Design the carrier that holds a belt's idler pulley and lets it be drawn forward to tension the belt. From the idler's axis: the pulley is 21 mm across its flanges and, with its spacers, 21.8 mm wide. It turns on a ground axle of 3.99 mm, 28 mm long, which must not move in the carrier. The carrier slides in a way 28.4 mm wide and 16.2 mm high, open to the rear for the belt. An M5 stud on the centreline pulls it forward. A stalled motor puts 167 N in each of the belt's two runs, so about 335 N in all. It works indoors, and 200 are made a year.

The load comes in at two ends of an axle and leaves at one central stud, which makes a U. Milled from 303 stainless, it is 28 x 16 mm outside and slides in the way with 0.4 and 0.2 mm of play.

The slot is 22 mm wide, so the pulley and its spacers keep 0.2 mm of end play, and the cheeks are 3 mm thick. The slot ends 12 mm in front of the axis, clear of the 10.5 mm flange radius. The stud's M5 thread runs through a 5 mm web. Taken as a beam 25 mm long, and with the thread cut away, it sees 335 x 25/4 / 45.8 = 46 MPa, well within 303.

The axle's hole is 3.97 mm, which grips the ground axle by 0.02 mm, so no clip is needed. The slot's inner corners have a 3.5 mm radius for the cutter.

CAD program (OpenSCAD, mm):

```openscad
// Idler fork.

$fn = 96;
eps = 0.01;

PRESS = 0.02;
G6_UNDER = 0.01;  // the idler's axle is ground to g6, to slide into its bearings
SLOT_W = 22;
IDLER_BEARING = [4, 9, 4, 5.6];  // 684
FORK_W = 28;
FORK_H = 16;
FORK_BACK = 5.5;
FORK_IN = 12;
FORK_OUT = 17;
FORK_R = 3.5;
FORK_CHAMFER = 0.8;
FRONT_HOLE = 5;

IDLER_PIN_D = IDLER_BEARING[0] - G6_UNDER;
FORK_HOLE = IDLER_PIN_D - PRESS;

module chamfered_rectangle(size, c) {
    hull() {
        translate([c, 0]) square([size[0] - 2 * c, size[1]]);
        translate([0, c]) square([size[0], size[1] - 2 * c]);
    }
}

module fork_outline() {
    difference() {
        translate([-FORK_BACK, -FORK_W / 2])
            chamfered_rectangle([FORK_BACK + FORK_OUT, FORK_W], FORK_CHAMFER);
        translate([FORK_IN - 2 * FORK_OUT, -SLOT_W / 2])
            offset(r = FORK_R) offset(delta = -FORK_R)
                square([2 * FORK_OUT, SLOT_W]);
    }
}

module fork() {
    difference() {
        linear_extrude(FORK_H, center = true) fork_outline();
        rotate([90, 0, 0])
            cylinder(d = FORK_HOLE, h = FORK_W + 2 * eps, center = true);
        rotate([0, 90, 0])
            cylinder(d = FRONT_HOLE, h = FORK_OUT + eps);
    }
}

fork();
```
